- Closes the grease room of a robot's waist gears from below and carries their motor.
- Datum: waist axis; z counts down from the machined deck above.
- Wheel: 120 mm over its teeth, on the axis, z = 2 to 15. Pinion: 39 mm over its teeth, at (0, −76.5). Backlash allows no more than a few hundredths of error in their distance.
- Motor: 110 mm square, 152 mm long, 5.5 kg; pilot 95 mm, four M8 on 130 mm. Its shaft, 28 mm long, carries the pinion. A lid lies 187 mm below the deck.
- A tube, 40 mm outside, turns on the axis down to z = 30; seal 40 × 52 × 7.
- Grease arrives through the deck at (−118, 0).
- The drum round it has a radius of 142 mm.
- Tooth force 400 N at peak. 300 a year.

Two things decide here: the gears' distance and the height. Between deck and lid there are 187 mm and the motor takes 152, so at most 35 remain. I make the case 30 mm thick, which also brings the shaft's end level with the wheel's upper face.

It is milled from 6061 plate. Motor pilot, seal seat and both dowel holes can be bored in relation to each other, and no pattern is needed. The two 6 mm dowels stand 167 mm apart, one of them beside the pinion, where it holds the centre distance best.

The room clears the wheel by 3 mm and the pinion by 4.5 mm, over a 12 mm floor. The floor holds the 95 mm pilot bore, an O-ring groove round it, and the seal for the tube. A nose reaches out to the grease inlet, and a channel 10 mm wide and 6 deep leads from there to the gears. Seven M6 screws have their heads sunk in the underside. The joint with the deck has neither gasket nor O-ring, so it gets flange sealant. Two of the four M8 motor threads run through the floor into the grease, 3 mm under the wheel: their screws go in with threadlocker and reach no more than 12 mm into the case.

CAD program (OpenSCAD, mm):

```openscad
// Gear case. The waist axis is x = y = 0. The underside lies on z = 0 and z counts up, so the deck is at z = 30. GEAR_PAD_Z is the deck's height over the robot's foot.

$fn = 96;
LARGE_FN = 240;
eps = 0.01;

LEAD = 0.5;  // lead-in chamfers
GASKET = 1;
// O-rings are squeezed by 22% and fill 81% of a face groove
CORD = 2;
GROOVE_W = 2.5;
GROOVE_H = 1.55;
M6_CLEAR = 6.6;
M6_COUNTERBORE = 11;

J1_SERVO_PCD = 130;
J1_SERVO_PILOT = 95;
J1_SERVO_M = 8;
TUBE_SEAL_D = 40;
TUBE_SEAL_OD = 52;
TUBE_SEAL_W = 7;
MODULE = 1.5;
PINION_TEETH = 24;
WHEEL_TEETH = 78;
J1_CENTRES = MODULE * (PINION_TEETH + WHEEL_TEETH) / 2;
GEAR_CASE_H = 30;
GEAR_FLOOR = 12;
// a channel in the gear case's nose leads from the inlet to the gears
GREASE_X = -118;
GREASE_CHANNEL = [10, 6];

function polar(r, angle) = [r * cos(angle), r * sin(angle)];
function ring(pcd, count, start = 0) = [for (k = [0 : count - 1]) polar(pcd / 2, start + 360 * k / count)];

// An outline is a belt round circles [x, y, r].
GEAR_CASE = [[0, 0, 80], [GREASE_X, 0, 14], [-46, -J1_CENTRES - 46, 8], [46, -J1_CENTRES - 46, 8]];
GEAR_ROOM = [[0, 0, 63], [0, -J1_CENTRES, 24]];
J1_MOTOR_GROOVE = J1_SERVO_PILOT + 5;
TUBE_SEAL_DEPTH = TUBE_SEAL_W + 1;
GEAR_CASE_SCREWS = [for (k = [0 : 5]) polar(72, -30 + 48 * k), [-GREASE_X - 16, -12]];  // seen from below
GEAR_CASE_SCREW_GRIP = 23;
GEAR_CASE_PINS = [polar(72, 138), [40, -90]];  // they set the gears' centre distance
GEAR_CASE_PIN_D = 6;
GEAR_CASE_PIN_LENGTH = 16;
J1_MOTOR_SCREWS = ring(J1_SERVO_PCD, 4, 45);
CHANNEL = [for (x = [GREASE_X, 5 - GEAR_ROOM[0][2]]) [x, 0, GREASE_CHANNEL[0] / 2]];

module shape_of(outline) {
    hull()
        for (c = outline)
            translate([c[0], c[1]]) circle(r = c[2], $fn = LARGE_FN);
}

module slab(outline, height) {
    linear_extrude(height) shape_of(outline);
}

// A seat sinks from z = 0, with a lead-in chamfer at its mouth.
module seat_cut(d, depth, lead = LEAD) {
    r = d / 2;
    rotate_extrude($fn = LARGE_FN)
        polygon([[0, eps], [0, -depth], [r, -depth], [r, -lead], [r + lead, 0], [r + lead, eps]]);
}

// The screw's head is at the top.
module clearance_hole(grip, top) {
    translate([0, 0, -GASKET]) cylinder(d = M6_CLEAR, h = top + GASKET);
    translate([0, 0, grip]) cylinder(d = M6_COUNTERBORE, h = top - grip + eps);
}

module groove_cut(bore) {
    rotate_extrude($fn = LARGE_FN)
        translate([(bore + CORD - GROOVE_W) / 2, -GROOVE_H]) square([GROOVE_W, GROOVE_H + eps]);
}

difference() {
    slab(GEAR_CASE, GEAR_CASE_H);

    translate([0, 0, GEAR_FLOOR]) slab(GEAR_ROOM, GEAR_CASE_H);

    // motor pilot
    translate([0, -J1_CENTRES, 0]) rotate([180, 0, 0])
        seat_cut(J1_SERVO_PILOT, GEAR_FLOOR + eps);

    // tube seal and tube hole
    translate([0, 0, GEAR_FLOOR]) seat_cut(TUBE_SEAL_OD, TUBE_SEAL_DEPTH);
    translate([0, 0, -eps])
        cylinder(d = TUBE_SEAL_D + 2, h = GEAR_FLOOR - TUBE_SEAL_DEPTH + 2 * eps, $fn = LARGE_FN);

    // case screws, with their heads in the underside
    translate([0, 0, GEAR_CASE_H]) rotate([0, 180, 0])
        for (spot = GEAR_CASE_SCREWS)
            translate(spot) clearance_hole(GEAR_CASE_SCREW_GRIP, GEAR_CASE_H);

    // motor screws
    for (spot = J1_MOTOR_SCREWS)
        translate([spot[0], spot[1] - J1_CENTRES, -eps])
            cylinder(d = J1_SERVO_M, h = GEAR_CASE_H + 2 * eps);

    // dowel pins
    pin_depth = GEAR_CASE_PIN_LENGTH / 2 + 0.5;
    for (spot = GEAR_CASE_PINS)
        translate([spot[0], spot[1], GEAR_CASE_H - pin_depth])
            cylinder(d = GEAR_CASE_PIN_D, h = 2 * pin_depth);

    // grease channel
    translate([0, 0, GEAR_CASE_H - GREASE_CHANNEL[1]])
        slab(CHANNEL, GREASE_CHANNEL[1] + eps);

    // O-ring groove round the motor pilot
    translate([0, -J1_CENTRES, 0]) rotate([180, 0, 0])
        groove_cut(J1_MOTOR_GROOVE);
}
```
